- Squeezes a soft packing round the moving needle of a glue valve, and is tightened again as the packing wears.
- Heights count from the top of the new packing.
- Needle: 3 mm, slides 1 mm through the nut.
- Packing: 7 mm bore in the valve body, top at 0.
- Body thread: M8 x 1, from 1 to 8.5. Above it, a bore of 11.2.
- A guide bush closes that bore from 28 up, and is fitted after the nut.
- Later access is only by a window through the 25 mm square body: 13 wide, from 9 to 25. A 2 mm pin must turn the nut there, with the valve assembled.
- Glue at up to 5 bar pushes the packing up with 16 N. Leaked glue sets in the window.
- Volume: 600 a year, two for each machine.

The window decides this nut. A 2 mm pin can swing only about 47 degrees in it, so the next hole must appear sooner. Ten holes round the head give one every 36 degrees, or 0.1 mm of travel.

On one level the holes would all but run into each other: at their 2.3 mm depth only 0.01 mm of wall would be left between them. They alternate between two heights, 3.5 apart.

The head is 10.8 across, to pass the 11.2 bore, and stands from 12 to 22, inside the window's height. A 1.6 mm slot in its top lets a screwdriver run the nut in before the bush closes the bore.

Below, a 6.6 mm nose enters the packing's bore ahead of the thread. It allows about 1.7 mm of take-up before the thread bottoms. The 3.2 mm bore leaves the needle free.

It is turned and threaded from 303 stainless, slotted, and drilled in an indexing jig.

The part in build123d (millimetres):

```python
"""Packing nut."""

from functools import cache
from build123d import *

UP = (0, 0, 1)
RIGHT = (1, 0, 0)
BACK = (0, 1, 0)
PACKING_HIGH = 39


def outline(*corners):
    """A face through corners (x, y) or (x, y, radius)."""
    with BuildSketch() as face:
        Polygon(*[c[:2] for c in corners], align=None)
        for x, y, radius in (c for c in corners if len(c) == 3):
            fillet(face.vertices().sort_by_distance((x, y, 0))[0], radius)
    return face.sketch


def facing(points, way):
    """A place at each point, with its z along way."""
    return [Plane(p, (UP if way[1] else BACK) if way[0] else RIGHT, way).location for p in points]


def block(x0, x1, y0, y1, z0, z1, mode=Mode.ADD):
    with Locations(((x0 + x1) / 2, (y0 + y1) / 2, (z0 + z1) / 2)):
        Box(abs(x1 - x0), abs(y1 - y0), abs(z1 - z0), mode=mode)


def turned(*profile):
    """A solid of revolution about z through corners (r, z)."""
    revolve(Plane.XZ * outline(*profile), Axis.Z)


def pegs(points, way, d, length, mode=Mode.ADD):
    with Locations(*facing(points, way)):
        Cylinder(d / 2, length, align=(Align.CENTER, Align.CENTER, Align.MIN), mode=mode)


def holes(points, way, d, depth):
    pegs(points, way, d, depth, Mode.SUBTRACT)


PACKING_NUT = ((3.3, PACKING_HIGH), (3.3, 41.5), (4, 42.2), (4, 49), (3.3, 49), (3.3, 51), (5.4, 51), (5.4, 61))
TOMMY_D, TOMMY_DEPTH, NUT_SLOT = 2, 2.3, (1.6, 1.5)
TOMMY_HOLES = [(Vector(RIGHT).rotate(Axis.Z, 36 * k), (53, 56.5)[k % 2]) for k in range(10)]  # way out and height


@cache
def make_packing_nut():
    """M8 x 1, run in by its slot. A pin swings 47 degrees in the body's window, and finds the next hole after 36.
    Here z counts from the valve body's underside, so the new packing's top lies at 39."""
    (r, top), (width, depth) = PACKING_NUT[-1], NUT_SLOT
    with BuildPart() as part:
        turned((1.6, PACKING_HIGH), *PACKING_NUT, (1.6, top))
        for out, z in TOMMY_HOLES:
            holes([out * r + (0, 0, z)], tuple(-out), TOMMY_D, TOMMY_DEPTH)
        block(-r, r, -width / 2, width / 2, top - depth, top, Mode.SUBTRACT)
    return part.part


result = make_packing_nut()
```
